This link keeps the tool of a palletizing robot level. It joins a fixed pivot at the robot's shoulder to a rocker at its elbow.

- Two Ø40 pins, 1,225 mm apart. Each clamps an eye 40 mm wide, between a Ø48 shoulder and an end plate of Ø78.
- Pull: 6 kN with full load.
- Under that pull the pins may move apart by at most 0.8 mm; 1 mm tilts the tool by 0.38°.
- With the arm lowered, the link lies level. A round motor plate of 188 mm radius then reaches into its plane. The plate's centre is 364 mm along from the shoulder pivot and 152 mm below the line between the pins.
- 200 a year, in dusty halls.

The motor plate's top stands 188 − 152 = 36 mm above the line between the pins, so a straight bar can't pass. The link bows away instead. Its inner edge runs 68 mm off the line and clears the plate by 32 mm.

The price is bending. The bar's middle lies 96 mm off the line: 6,000 N × 96 mm = 0.6 kN m. A section of 57 × 32 mm sees 33 MPa from that and 3 from the pull, which is low. Stiffness matters more: the pins part by about 6,000 × 96² × 840 / (170,000 × 494,000) = 0.55 mm, or 0.21° at the tool.

A bowed bar with two thick eyes suits sand casting in ductile iron. It is moulded flat, with 1.5° of draft either way from the middle. Only the eyes are faced and bored.

The model, in build123d:

```python
"""Slim link, drawn upright: z runs from the shoulder pivot, at the origin, to the rocker's pin. With the arm lowered, +x points up."""

import math
from dataclasses import dataclass
from build123d import *

LOWER_ARM = 1225
DRAFT = 1.5
STOCK = 4  # on machined faces of castings
EYE_PLAY = 0.03  # an eye is this much over its pin, which is ground to the size of its bearings and clamped endwise
LINK_BEARING = (40, 68, 19, 14.5)


def facing(point, normal, along=None):
    """A place on a face; its z points out of the metal."""
    along = along or ((0, 1, 0) if abs(normal[0]) > 0.99 else (1, 0, 0))
    return Plane(point, x_dir=along, z_dir=normal).location


def axle(at, y, side=None):
    """A place on a pivot's axis, looking to the near (-1) or the far side (1)."""
    return facing((at[0], y, at[1]), (0, side or math.copysign(1, y), 0))


def about(x, y, radius):
    """In an outline: a full arc about this centre."""
    return (x, y, radius, True)


def outline(*corners):
    """A face through corners (x, y, radius) and round arcs about(x, y, radius), anticlockwise."""
    hubs = [(Vector(c[0], c[1]), c[2] if len(c) == 4 else 0) for c in corners]
    runs = []
    for (a, ra), (b, rb) in zip(hubs, hubs[1:] + hubs[:1]):
        way = (b - a).normalized().rotate(Axis.Z, math.degrees(math.asin((ra - rb) / (b - a).length)))
        out = Vector(way.Y, -way.X)
        runs.append((a + out * ra, b + out * rb, way))
    bends = []
    for corner, (centre, r), before, after in zip(corners, hubs, runs[-1:] + runs[:-1], runs):
        radius = corner[2] if len(corner) == 3 else 0
        back = radius * math.tan(math.radians(before[2].get_angle(after[2])) / 2)
        bends.append((before[1] - before[2] * back, before[2], after[0] + after[2] * back))
    edges = []
    for (start, way, end), following in zip(bends, bends[1:] + bends[:1]):
        if (end - start).length > 1e-6:
            edges.append(Edge.make_tangent_arc(start, way, end))
        edges.append(Edge.make_line(end, following[0]))
    return Face(Wire(edges))


def drawn(face, z0, z1, parting=0, edge=0, draft=DRAFT):
    """The face, which lies on the parting, drawn out along z with draft; edge rounds the rims at its ends."""
    halves = []
    for reach, way in ((z1 - parting, 1), (parting - z0, -1)):
        if reach > 0:
            half = Solid.extrude(face, (0, 0, reach))
            if draft:
                half = half.draft([f for f in half.faces() if 1e-3 < f.center().Z < reach - 1e-3], Plane.XY, draft)
            if edge:
                half = half.fillet(edge, half.faces().sort_by(Axis.Z)[-1].edges())
            halves.append(Pos(0, 0, parting) * (half if way > 0 else half.mirror(Plane.XY)))
    return halves[0].fuse(halves[1]) if len(halves) > 1 else halves[0]


def slab(face, y0, y1, parting=0, edge=0, draft=DRAFT):
    """The same for a side view (x, z), drawn out along y."""
    return Plane.XZ * drawn(face, -y1, -y0, -parting, edge, draft)


def boss(at, radius, y0, y1, draft=DRAFT):
    """A round boss from its root y0 to its face y1."""
    return Solid.make_cone(radius + abs(y1 - y0) * math.tan(math.radians(draft)), radius, abs(y1 - y0), Plane(axle(at, y0, math.copysign(1, y1 - y0))))


def cast_hole(at, d, y0, y1, parting=0):
    """A hole that the pattern leaves in the sand, narrowest at the parting."""
    lean = math.tan(math.radians(2))
    neck = d / 2 - STOCK - max(y1 - parting, parting - y0) * lean
    return axle(at, parting, 1) * ring((0, y0 - parting), (neck + (parting - y0) * lean, y0 - parting), (neck, 0), (neck + (y1 - parting) * lean, y1 - parting), (0, y1 - parting))


def recess(face, y_face, y_floor, edge=4):
    """A drafted hollow in a link's side."""
    over = y_face + math.copysign(0.5, y_face - y_floor)
    return slab(face, min(over, y_floor), max(over, y_floor), over, edge, 8)


def broken(profile):
    """A half section (r, z) with a chamfer at each point that has a third number."""
    points = []
    for a, p, b in zip(profile[-1:] + profile[:-1], profile, profile[1:] + profile[:1]):
        ways = [(Vector(*q[:2]) - Vector(*p[:2])).normalized() for q in (a, b)]
        points += [(p[0] + w.X * p[2], p[1] + w.Y * p[2]) for w in ways] if len(p) > 2 else [p]
    return points


def section(profile):
    return Face(Wire.make_polygon([(r, 0, z) for r, z in broken(list(profile))]))


def ring(*profile):
    return Solid.revolve(section(profile), 360, Axis.Z)


@dataclass
class Bored:
    places: list
    d: float
    depth: float
    cored: float = 0  # the hole that is there already
    fit: bool = True
    lead: float = 1  # lead-in chamfer

    def body(self):
        r = self.d / 2
        return ring((0, 0), (r + self.lead, 0), *([(r, -self.lead)] if self.lead else []), (r, -self.depth), (0, -self.depth))


@dataclass
class Faced:
    places: list
    outer: float  # radii of the face
    inner: float = 0
    stock: float = STOCK + 1
    spigot: bool = False  # the inner radius stays as a pilot

    def body(self):
        return ring((self.inner, 0), (self.outer, 0), (self.outer, self.stock), (self.inner, self.stock))


def machine(features):
    """Cuts the features into the part that is being built."""
    for feature in features:
        cutter = feature.body()
        with Locations(*feature.places):
            add(cutter, mode=Mode.SUBTRACT)


LINK_EYE = 40  # width of a levelling link's eye


def eye_cuts(at, half, bore, radius):
    return [Faced([axle(at, -half), axle(at, half)], radius + 2), Bored([axle(at, -half)], bore + EYE_PLAY, 2 * half + 1, bore - 2 * STOCK - 4)]


SIDES = (-1, 1)
ARM_TOP = (0, LOWER_ARM)
EYE_R = 48
SLIM_SIDE = [about(0, 0, EYE_R), (46, 52, 50), (125, 305, 300), (125, 985, 300), (60, LOWER_ARM - 48, 50), about(*ARM_TOP, EYE_R), (-5, LOWER_ARM - 58, 25), (68, 955, 250), (68, 315, 250), (-6, 58, 25)]
SLIM_HALF = 16
SLIM_CUTS = [*eye_cuts((0, 0), LINK_EYE / 2, LINK_BEARING[0], 43), *eye_cuts(ARM_TOP, LINK_EYE / 2, LINK_BEARING[0], 43)]


def levelling_casting(corners, bar, far_end, field=()):
    half = LINK_EYE / 2
    with BuildPart() as link:
        add(slab(outline(*corners), -bar, bar, edge=4))
        if field:
            add([recess(outline(*field), side * bar, side * 8, 3) for side in SIDES], mode=Mode.SUBTRACT)
        for at in ((0, 0), far_end):
            add([boss(at, 41, 0, -half - STOCK), boss(at, 41, 0, half + STOCK)])
            add(cast_hole(at, LINK_BEARING[0], -half - STOCK, half + STOCK), mode=Mode.SUBTRACT)
    return link.part


with BuildPart() as link:
    add(levelling_casting(SLIM_SIDE, SLIM_HALF, ARM_TOP))
    machine(SLIM_CUTS)

result = link.part
```
